- Finger-turned fastener that draws an M8 plug into its socket.
- Datum: plug mouth, z towards the cable.
- Outer thread M8 x 1, male, to suit the socket.
- Turns on a PA6 core of 6.1 mm diameter. The core's front lip is 6.7 mm across and ends at z 2; the sleeve pushes on it.
- A soft cable boot, 8.2 mm across, starts at z 11.4. The sleeve must not rub on it while being tightened.
- Goes onto the core from the cable end, before the boot is formed.
- Tightened to 0.3 N m, which presses the lip with about 190 N.
- Wet, -25 to 55 °C, handled often.
- One per sensor, 100,000 a year.

Free-cutting brass C360 suits a small threaded ring turned complete from bar; nickel plating protects it from water and hands.

The bore is 6.2 mm, 0.05 mm clear of the core all round, and too small to pass the 6.7 mm lip. The sleeve runs from z 2 to z 10.8. That leaves 0.6 mm before the boot, so it clears the boot once pushed forward. On a PA6 core it does not stay free, though: soaked PA6 grows by about 2.5%, and 6.1 mm x 0.025 = 0.15 mm is more than the 0.1 mm of play across the bore, so in lasting wet the sleeve binds. The core's designer is therefore asked to mould it in PBT, which hardly swells, at the same 6.1 mm; the bore stays at 6.2 mm.

The M8 thread is 5 mm long with a tapered start. A 1 mm relief, 6.7 mm across, lets the threading tool run out before the grip. The thread's root is about 6.77 mm across, so in a relief of 6.85 mm the tool would still cut 0.04 mm deep. The wall there is 0.25 mm thick and carries only the tightening torque, since the thrust goes from thread to lip ahead of it: 300 N mm x 3.35 mm / 53 mm⁴ = 19 MPa, low for this brass.

The grip ring is 9.4 mm across and 2.8 mm long. It stands 0.6 mm proud of the boot, so fingers find it. Its edges are chamfered 0.3 mm. Wet fingers that pinch a smooth ring with 50 N at a friction of 0.3 turn it with only 0.3 x 50 N x 9.4 mm = 141 N mm, or 0.14 N m, about half of the 0.3 N m needed. So the ring has a straight knurl of 0.8 mm pitch over its full length, finished to 9.4 mm across: 37 grooves, 0.35 mm deep, with 45° flanks. At the same pinch the knurl must hold like a friction of 300 N mm / (50 N x 9.4 mm) = 0.64. Skin that bears on a flank holds like (1 + 0.3) / (1 - 0.3) = 1.86, so the flanks must take (0.64 - 0.3) / (1.86 - 0.3) = 22% of the pinch, which is still to be tried with wet fingers on a first knurled ring.

The model, in build123d:

```python
"""Coupling sleeve."""

from build123d import *

LEAD_IN = 0.15
LIP_L = 2
COUPLING_BORE = 6.2
PLUG_THREAD = 8
NECK_D = 6.7  # under the thread's root
NECK_L = 1
GRIP_D = 9.4
GRIP_AT = 8
GRIP_END = 10.8
KNURLS = 37  # 0.8 mm pitch
KNURL_W = 0.5  # flank of a 90° groove, 0.35 mm deep


def turned(*points):
    """A solid of revolution about Z through (diameter, z) points."""
    with BuildPart(mode=Mode.PRIVATE) as solid:
        with BuildSketch(Plane.XZ):
            Polygon(*[(d / 2, z) for d, z in points], align=None)
        revolve(axis=Axis.Z)
    return solid.part


bore, neck = COUPLING_BORE, GRIP_AT - NECK_L
with BuildPart() as sleeve:
    add(turned((bore, LIP_L), (NECK_D, LIP_L), (PLUG_THREAD, LIP_L + (PLUG_THREAD - NECK_D) / 2), (PLUG_THREAD, neck),
               (NECK_D, neck), (NECK_D, GRIP_AT), (GRIP_D, GRIP_AT), (GRIP_D, GRIP_END), (bore, GRIP_END)))
    chamfer(sleeve.edges().filter_by(GeomType.CIRCLE).group_by(SortBy.RADIUS)[-1], 2 * LEAD_IN)
    # straight knurl on the grip; the cuts pass outside the thread
    with BuildSketch():
        with PolarLocations(GRIP_D / 2, KNURLS):
            Rectangle(KNURL_W, KNURL_W, rotation=45)
    extrude(amount=GRIP_END + NECK_L, mode=Mode.SUBTRACT)

result = sleeve.part
```
